- Encloses the underside of a spraying drone's body. Datum: body centre at arm-axis height, nose toward −y, z up, mm.
- Canopy above, on a seal from z = 25, falling from y = −137 to z = −1 at y = −166. Its corners are (±57, −167), (±89, −135), (±139, −85), (±129, −18), (±139, 85), (±86, 138), (±55, 152).
- Four arms leave at 45° to the nose line through grommets for 45 mm holes, at z = 0.
- A 252 × 286 mm frame plate lies on the floor. Leg flanges press from below at z = −35.
- Through the floor: 7 mm metal sleeves at (±93.2, ±67.5), (±113.2, ±87.5), (±113.2, ±47.5); 7.6 mm screw heads that must reach the plate at (±67.5, ±93.2), (±87.5, ±113.2); M3 screws at (±52, ±18); M20 fittings at (±96, 0).
- The electronics need air from the nose.
- Outdoors, vibration, spray drift. 500 a year.

The frame plate carries the loads, so this part mainly encloses; a landing squeezes its floor against the plate. An injection-moulded PC-ABS tub with a 2.5 mm wall does that and gives a true rim for the canopy.

The walls widen upward from the floor, so the tub leaves its mould along z. The four arm holes lie across that draw. They face along the diagonals, so four slides form them, each hole tapering slightly inward. Only 2.5 mm of wall remains between each hole and the rim.

Five 4 mm wide air slots cut the sloping nose wall vertically and need no slide.

Holes of 7.2 mm let the sleeves pass, so their screws do not squeeze the plastic. Eight holes of 8.5 mm let the other large heads bear on the plate. The floor's edge is rounded 1.3 mm inside and 3.8 mm outside, which keeps the wall even.

CAD program (CadQuery, mm):

```python
"""Lower shell."""

import math
import cadquery as cq

ARM_Z = 522
ARM_ANGLES = (45, 135, 225, 315)  # rear left, rear right, front right, front left
DRAFT = 1
CLEAR = {2.2: 2.4, 2.5: 2.9, 3: 3.4, 4: 4.5, 5: 5.5, 6: 6.6}  # clearance holes
PLAN = [(57, -167), (89, -135), (139, -85), (129, -18), (139, 85), (86, 138), (55, 152)]
FLOOR_PLAN = [(45, -153), (93, -129), (131, -91), (118, -18), (131, 91), (92, 130), (50, 142)]
SHELL_WALL, SHELL_ROUND, SHELL_BLEND = 2.5, 1.3, 2  # the wall; inside it, the radius at the floor and the blend to either side of an upright corner
FLOOR_Z, BAND_Z, RIM_Z = -35, -2, 25
BAND_SCALE = 0.996
NOSE_DIP = ((-166, -1), (-137, RIM_Z))  # the rim falls toward the nose
ARM_FACE = 158
ARM_HOLE = 45
VENTS, VENT_PITCH, VENT_W, VENT_Y = 5, 10, 4, (-163, -153)
LEAD_HOLES = [(96, 0), (-96, 0)]
LEAD_HOLE = 20.2
FLOOR_HEAD = 8.5  # the floor screws' heads pass the shell and bear on the bottom plate
BOARD_HOLES = [(52, -18), (52, 18), (-52, 18), (-52, -18)]
TRACK, SKID_Z, SPLAY, LEG_Y = 570, 15, 20, 67.5
LEG_TOP = (ARM_Z + FLOOR_Z - SKID_Z) / math.cos(math.radians(SPLAY))
LEG_X = TRACK / 2 - LEG_TOP * math.sin(math.radians(SPLAY))  # where the leg's axis meets the floor of the shell
FLANGE_HOLE = 20
LIMITER_D = 7
LIMITER_PLAY = 0.2
SEAT_V = (LEG_X - LEG_Y - FLANGE_HOLE) / math.sqrt(2)  # two screws of each leg socket go into the arm seat
SEAT_U = [(LEG_X + LEG_Y + s * FLANGE_HOLE) / math.sqrt(2) for s in (-1, 1)]
SPACERS = [(sx * LEG_X, sy * (LEG_Y - FLANGE_HOLE)) for sx in (1, -1) for sy in (1, -1)]


def turned(point, degrees):
    x, y = point
    c, s = math.cos(math.radians(degrees)), math.sin(math.radians(degrees))
    return (x * c - y * s, x * s + y * c)


def plan(half, inset=0.0, size=1.0):
    """A whole outline from its half, moved inward by inset."""
    points = [cq.Vector(x, y) * size for x, y in half + [(-x, y) for x, y in reversed(half)]]
    sides = [(b - a).normalized() for a, b in zip(points, points[1:] + points[:1])]
    inward = [cq.Vector(-d.y, d.x) for d in sides]
    return [p + (m + n) * (inset / (1 + m.dot(n))) for p, m, n in zip(points, inward[-1:] + inward, inward)]


def under_rim():
    """All that lies below the joint between shell and canopy."""
    (y0, z0), (y1, z1) = NOSE_DIP
    side = [(-300, -150), (300, -150), (300, z1), (y1, z1), (y0, z0), (-300, z0)]
    return cq.Workplane("YZ", origin=(-300, 0, 0)).polyline(side).close().extrude(600)


def blended(points, z, cut):
    """A level ring whose corners are rounded over cut to either side."""
    points = [cq.Vector(p.x, p.y, z) for p in points]
    sides = [(a + (b - a).normalized() * cut, b - (b - a).normalized() * cut, b) for a, b in zip(points, points[1:] + points[:1])]
    edges = []
    for (a, b, corner), (c, _, _) in zip(sides, sides[1:] + sides[:1]):
        edges += [cq.Edge.makeLine(a, b), cq.Edge.makeBezier([b, corner, c])]
    return cq.Wire.assembleEdges(edges)


def tub(wall):
    """The shell's form, a wall's thickness further in."""
    rise, grow = wall / (BAND_Z - FLOOR_Z), SHELL_WALL - wall
    floor = [a + (b - a) * rise for a, b in zip(plan(FLOOR_PLAN, wall), plan(PLAN, wall, BAND_SCALE))]
    rings = [(floor, FLOOR_Z + wall), (plan(PLAN, wall, BAND_SCALE), BAND_Z), (plan(PLAN, wall), RIM_Z + wall)]
    form = cq.Solid.makeLoft([blended(points, z, SHELL_BLEND + grow / 2) for points, z in rings], True)
    return cq.Workplane(obj=form).faces("<Z").edges().fillet(SHELL_ROUND + grow)


def seat_holes():
    return [turned((u, s * SEAT_V), a) for a in ARM_ANGLES for u in SEAT_U for s in (1, -1)]


def floor_holes():
    """The seats' holes that no leg socket covers."""
    return [(x, y) for x, y in seat_holes() if abs(y) > abs(x)]


def arm_hole(angle):
    profile = [(ARM_FACE - 8, 0), (ARM_FACE - 8, ARM_HOLE / 2 - 0.1), (ARM_FACE + 4, ARM_HOLE / 2 + 0.1), (ARM_FACE + 4, 0)]
    return (
        cq.Workplane("XY")
        .polyline(profile)
        .close()
        .revolve(360, (0, 0, 0), (1, 0, 0))
        .rotate((0, 0, 0), (0, 0, 1), angle)
    )


def vent(x):
    length, height = VENT_Y[1] - VENT_Y[0] - 1, BAND_Z - FLOOR_Z - 2
    widening = 2 * height * math.tan(math.radians(DRAFT))
    return (
        cq.Workplane("XY", origin=(x, sum(VENT_Y) / 2, FLOOR_Z + 1))
        .rect(VENT_W, length)
        .workplane(offset=height)
        .rect(VENT_W + widening, length + widening)
        .loft()
    )


shell = tub(0).cut(tub(SHELL_WALL)).intersect(under_rim())
for a in ARM_ANGLES:
    shell = shell.cut(arm_hole(a))
for i in range(VENTS):
    shell = shell.cut(vent((i - (VENTS - 1) / 2) * VENT_PITCH))

result = (
    shell.copyWorkplane(cq.Workplane("XY", origin=(0, 0, FLOOR_Z)))
    .pushPoints(seat_holes() + SPACERS)
    .circle((LIMITER_D + LIMITER_PLAY) / 2)
    .cutBlind(SHELL_WALL)
    .pushPoints(floor_holes())
    .circle(FLOOR_HEAD / 2)
    .cutBlind(SHELL_WALL)
    .pushPoints(BOARD_HOLES)
    .circle(CLEAR[3] / 2)
    .cutBlind(SHELL_WALL)
    .pushPoints(LEAD_HOLES)
    .circle(LEAD_HOLE / 2)
    .cutBlind(SHELL_WALL)
)
```
